- Two a drum, so 6,000 a year: a cap that keeps water jets and grit off the shaft seals of a conveyor drum.
- It turns with the drum at 67 rpm, round a standing shaft. Positions in mm from the drum's end face, inward positive.
- Seat in the aluminium end cover: bore 57, from 1 to 5. The cover's face round it lies at 1, inside a plate with a 64.5 opening.
- Shaft collar: 32.8 across, from the bracket to the sleeve.
- A 42 mm sleeve on the shaft begins between 2.4 and 4, with a tapered end. The first seal begins at 7.5.
- The frame's bracket stands at -13.5.
- Halls are hosed down daily. No load but the jets.
- Fitters must get it off from outside to renew the seals.

Nothing may touch the standing shaft, yet a jet must not reach the seal lips. The cap therefore works by a narrow, bent path.

- **Gap:** a 33.5 mm bore over the 32.8 mm collar leaves 0.35 mm all round.
- **Bend:** behind it the bore opens to 43 mm and reaches over the end of the 42 mm sleeve. Water has to turn outward there, into a space packed with grease.
- **Hold:** a 57.1 mm spigot presses into the 57 mm seat, 0.1 tight, until the 64 mm base meets the cover. No screw heads collect dirt.
- **Removal:** a groove 1.5 mm wide, cut to 57 mm at the foot, stands just outside the drum's face. A split puller grips in it.

It is turned from 303 bar, which cuts freely and stands daily hosing, then passivated. Every surface is round, so the lathe finishes it. The outside narrows to 60 mm.

CAD program (build123d, mm):

```python
"""Seal cap."""

from typing import NamedTuple
from build123d import *

EDGE = 0.3  # broken edges


class Ring(NamedTuple):
    bore: float
    d: float
    width: float


RIM_FIT = 0.1
CAST_R = 1.5
END_D = 137
PLATE = Ring(64.5, 123.5, 1)
CAP_BASE_D, CAP_TOP_D, CAP_H, CAP_BORE = 64, 60, 5, 33.5
CAP_GROOVE_D, CAP_GROOVE_W = 57, 1.5
CAP_SEAT_D, CAP_SPIGOT, CAP_RECESS_D, CAP_FLOOR = 57, 5, 43, 1.5  # its own seat, and the greased labyrinth over the sleeve
CAP_OUTSIDE = [(CAP_TOP_D, -CAP_H), (CAP_BASE_D, 0), (CAP_BASE_D, PLATE.width), (CAP_SEAT_D + RIM_FIT, PLATE.width),
               (CAP_SEAT_D + RIM_FIT, CAP_SPIGOT - 2 * EDGE), (CAP_SEAT_D - EDGE, CAP_SPIGOT)]
CAP_INSIDE = [(CAP_RECESS_D, CAP_SPIGOT), (CAP_RECESS_D, CAP_FLOOR), (CAP_BORE, CAP_FLOOR), (CAP_BORE, -CAP_H)]


def section(points, rounded=()):
    """Half a section, from (diameter, z) corners, to be revolved about z; rounded numbers the corners that are filleted."""
    places = [Vector(d / 2, 0, z) for d, z in points]
    face = Face(Wire.make_polygon(places))
    return face.fillet_2d(CAST_R, [face.vertices().sort_by_distance(places[k])[0] for k in rounded]) if rounded else face


def band(bore, d, z, width):
    return section([(bore, z), (d, z), (d, z + width), (bore, z + width)])


with BuildPart() as cap:
    revolve(section(CAP_OUTSIDE + CAP_INSIDE), Axis.Z)
    revolve(band(CAP_GROOVE_D, END_D, -CAP_GROOVE_W, CAP_GROOVE_W), Axis.Z, mode=Mode.SUBTRACT)

result = cap.part
```
